A servo motor stands upright in the open top of a robot's wrist tube and sticks out above it. Bag dust must be kept from falling in around the motor.

- Datum: the motor's axis, y toward its connectors.
- The tube is 143 mm in inner diameter.
- The motor is 60 mm square. Above its flange, which lies deep in the tube, each corner is cut back by a recess 10.5 mm square, its inner corner rounded to 5 mm, that runs up to the motor's top. Higher up, a connector block 22 mm wide stands out, and its sockets reach y = 58 mm. It can't be removed, and the lid must go on after the motor.
- Three posts with M5 threads stand inside the tube, 48 mm from the axis: at +x, at -x and at -y. Their tops are 15 mm below the tube's rim.
- No load but dust and an occasional hand. The wrist turns and stops sharply, and nothing may rattle.
- Taken off for greasing. 120 a year.

The lid has to pass the connector block on its way down, so the opening follows the motor's shape seen from above: a 62 mm square with a notch, and a tab in each corner. The square leaves 1 mm along the motor's flat sides. The notch is 28 mm wide and reaches to 61 mm, clearing the block by 3 mm at each side and its sockets by 3 mm at the end. This leaves a small open patch under the connectors, the price of a one-piece lid. At the motor's recessed corners a plain square would leave four more holes, each about 11.5 mm square and open from above, and dust would fall in beside the motor. So each corner of the square is filled with a tab 10 mm square, its tip rounded to 5 mm, which passes down the recess with 1.5 mm to spare.

Outside, the disc is 140 mm across, 1.5 mm clear of the tube all round. It therefore goes in without touching paint, and the posts alone locate it. Three 5.5 mm holes match them. Three points always sit firmly, so the lid can't rock or rattle.

Steel sheet of 1.9 mm is stiff enough for a hand's push across the spans between posts. It is laser-cut flat in S235 and powder-coated, with no folds.

CAD program (CadQuery, mm):

```python
"""Wrist lid."""

import math
import cadquery as cq

T2 = 1.9
CLEAR = {4: 4.5, 5: 5.5, 6: 6.6, 8: 9, 10: 11, 12: 13.5}


def polar(r, angle):
    return r * math.cos(math.radians(angle)), r * math.sin(math.radians(angle))


TUBE_WALL = 8
WRIST_D = 159
WRIST_STANDOFFS = [polar(48, a) for a in (0, 180, 270)]
WRIST_SERVO, WRIST_PLUG = (60, 124, 14, 30, 50, 70, 5), 28

d = WRIST_D - 2 * TUBE_WALL - 3
frame = WRIST_SERVO[0]
notch = WRIST_PLUG + 3
screws = WRIST_STANDOFFS
tab, tip = 10, 5  # each tab fills a recessed corner of the motor

tabs = (
    cq.Workplane("XY")
    .rarray(frame + 2, frame + 2, 2, 2)
    .rect(2 * tab, 2 * tab)
    .extrude(T2)
    .edges("|Z")
    .fillet(tip)
)
plug = (
    cq.Workplane("XY")
    .center(0, frame / 2)
    .rect(28, 2 * notch)
    .extrude(T2)
    .edges("|Z")
    .fillet(3)
)
screw_holes = cq.Workplane("XY").pushPoints(screws).circle(CLEAR[5] / 2).extrude(T2)

result = (
    cq.Workplane("XY")
    .circle(d / 2)
    .rect(frame + 2, frame + 2)
    .extrude(T2)
    .union(tabs)
    .cut(plug)
    .cut(screw_holes)
)
```
